This is the single repeating link of a robot's track, 78 to a track and 78,000 a year, joined by 1.5 mm steel pins at 8.15 mm pitch. It is driven by two 20-tooth discs, each 2 mm thick, their mid-planes 15 mm either side of the track's centre; the tooth gaps have a 2 mm radius about the pin's axis. Wheels run on it with two 2 mm rims whose inner faces are 17 mm apart, and the link must keep itself centred on them. The pull reaches about 28 N when a motor is at its limit. It works indoors on hard floor and carpet, in damp air and up to 35 °C, and a technician must be able to change one link.

At this number a mould is the obvious route. Acetal slides well on steel pins and takes up little water, so the pitch holds in damp air.

Three knuckles at one end grip the pin in 1.48 mm holes; four at the other turn on it in 1.7 mm holes. The free hole is set in by half its play on the 1.5 mm pin, 0.1 mm, so a taut track keeps its 8.15 mm pitch. The turning knuckles are 20.8 mm wide together: 28 N / (20.8 x 1.5) = 0.9 MPa.

Knuckles of 1.8 mm radius sit in the sprocket's 2 mm gaps. Windows 2.8 mm wide let the teeth in with 0.4 mm a side. Two tapered horns run between the rims, 1.1 mm from each at the foot, and a ridge below grips the floor.

The mould parts through the pins' axes, and slides from both sides form the holes. Ridge and horns taper toward their tips, so they release.

The part in build123d (millimetres):

```python
"""Track link. Pins along y at x = 0 and x = PITCH; the ground is toward -z."""

from build123d import *

T = 2                       # thickness of the sprocket's discs
WHEEL_GAP = 17
SPROCKET_GAP = 28
PITCH = 8.15
TRACK_W = 45
KNUCKLE_R, GROUSER, GROUSER_W, GROUSER_TIP = 1.8, 3.2, 2.6, 1.8
FREE_BANDS = [(2.6, 7.4), (12.2, 17.8)]                    # knuckles that turn on the pin
FAST_BANDS = [(0, 2.3), (7.7, 11.9)]                       # knuckles that grip it
TOOTH_SLOT, TOOTH_ROOF = 2.8, 2
SPROCKET_Y = (SPROCKET_GAP + T) / 2
HORN_Y, HORN_H, HORN_ROOT = 6.6, 5.5, (3.6, 1.6)
PIN_D = 1.5
PIN_FREE = 1.7
PIN_FAST = 1.48
FREE_X = (PIN_FREE - PIN_D) / 2                            # the free hole is set in by its play, so a taut track keeps its pitch
PIN_L = 2 * FREE_BANDS[-1][1]
DOWN = (Align.CENTER, Align.CENTER, Align.MAX)

mid, clear, edge = PITCH / 2, KNUCKLE_R + 0.3, PIN_L / 2
with BuildPart() as link:
    with BuildSketch(Plane.YZ.offset(mid)):                                 # grouser
        Polygon((0, -GROUSER), (edge - 1, -GROUSER), (edge + 1, -KNUCKLE_R), (0, -KNUCKLE_R), align=None)
    extrude(amount=GROUSER_W / 2, both=True)
    with BuildSketch(Plane.XZ):                                             # its flanks lean in to a ridge
        with Locations((mid, 0)):
            Polygon((-GROUSER_TIP / 2, -GROUSER), (GROUSER_TIP / 2, -GROUSER), (GROUSER_W / 2, -KNUCKLE_R), (-GROUSER_W / 2, -KNUCKLE_R), align=None)
    extrude(amount=-TRACK_W / 2, mode=Mode.INTERSECT)
    with BuildSketch(Plane.XZ):                                             # shoe plate
        with Locations((mid, 0)):
            Rectangle(GROUSER_W, KNUCKLE_R, align=(Align.CENTER, Align.MAX))
    extrude(amount=-edge)
    for bands, x in ((FREE_BANDS, 0), (FAST_BANDS, PITCH)):                 # knuckles on their arms, cored out except where the wheels run
        for y0, y1 in bands:
            with BuildSketch(Plane.XZ.offset(-y0)):
                with Locations((x, 0)):
                    Circle(KNUCKLE_R)
                with Locations(((x + mid) / 2, -KNUCKLE_R)):
                    Rectangle(mid, KNUCKLE_R * (2 if y0 < WHEEL_GAP / 2 < y1 else 1), align=(Align.CENTER, Align.MIN))
            extrude(amount=y0 - y1)
    with BuildSketch(Plane.YZ.offset(mid)):                                 # end tab
        Polygon((edge, -KNUCKLE_R), (edge + 1, -KNUCKLE_R), (TRACK_W / 2, -1), (TRACK_W / 2, 0), (edge, 0), align=None)
    extrude(amount=mid - clear, both=True)
    with BuildSketch(Plane.XZ.offset(-SPROCKET_Y)):                         # window for a sprocket tooth
        with Locations((0, -TOOTH_ROOF)):
            Rectangle(PITCH, TOOTH_ROOF, align=(Align.MIN, Align.MIN))
        Circle(KNUCKLE_R, mode=Mode.SUBTRACT)
    extrude(amount=TOOTH_SLOT / 2, both=True, mode=Mode.SUBTRACT)
    with Locations((mid, HORN_Y, 0)):                                       # guide horn on its foot, between the wheel discs
        Box(*HORN_ROOT, KNUCKLE_R, align=DOWN)
    with BuildSketch(Plane.XY):
        with Locations((mid, HORN_Y)):
            Rectangle(*HORN_ROOT)
    with BuildSketch(Plane.XY.offset(HORN_H)):
        with Locations((mid, HORN_Y)):
            Rectangle(1.4, 1)
    loft()
    mirror(about=Plane.XZ)
    for x, d in ((FREE_X, PIN_FREE), (PITCH, PIN_FAST)):
        with Locations(Location((x, 0, 0), (90, 0, 0))):
            Cylinder(d / 2, TRACK_W, mode=Mode.SUBTRACT)

result = link.part
```
